The robot's encoders have a backup cell on a small circuit board in the base. I want the board to come out with the cover when the cell is changed, so this part closes the opening and carries the board.

The opening is 92 mm wide and 88 high, with its corners cut off at 45° by 22 mm. A 6 mm foam strip lies round it in a rebate 6.5 mm wide and 4.2 deep, and should be squeezed down to the rebate's depth. The flat pad around measures 120 x 116 mm.

The board is 58 x 40 mm, with two holes 42 mm apart, 8 mm from its lower long edge. It hangs 12 mm behind the cover on two M3 spacers and must pass through the opening. IP54, factory floor. 150 a year.

Nothing loads this cover except the foam and a very light board, so 2 mm S235 sheet is enough, cut flat by laser.

At 116 x 112 mm it stays 2 mm inside the pad's edge and overlaps the foam's rebate by 5.5 mm on every side. That metal ring seats on the iron, so the rebate alone decides how far the foam is squeezed: from 6 to 4.2 mm, or 30%.

Four M6 screws sit near the corners, at ±48 and ±46 mm. There the opening's cut corners leave about 12 mm between the screw's centre and the rebate, so the holes stay outside the seal.

Two 3.4 mm holes for the spacers' screws are 42 mm apart and 28 mm below the middle. The board then reaches 36 mm down, where the opening is still 64 mm wide, so its 58 mm passes. The screw heads close these two holes.

CAD program (CadQuery, mm):

```python
"""Battery cover."""

import cadquery as cq

CLEARANCE = {3: 3.4, 4: 4.5, 5: 5.5, 6: 6.6, 8: 9, 10: 11, 12: 13.5, 16: 17.5}


def grid(xs, ys):
    return tuple((x, y) for x in xs for y in ys)


BOX_COVER_SPOTS = grid((-48, 48), (-46, 46))
BOARD_SPOTS = grid((-21, 21), (-12,))

result = (
    cq.Workplane("XY")
    .box(116, 112, 2, centered=(True, True, False))
    .edges("|Z")
    .fillet(8)
    .cut(cq.Workplane("XY").pushPoints(BOX_COVER_SPOTS).circle(CLEARANCE[6] / 2).extrude(2))
    .cut(cq.Workplane("XY", origin=(0, -16, 0)).pushPoints(BOARD_SPOTS).circle(CLEARANCE[3] / 2).extrude(2))
)
```
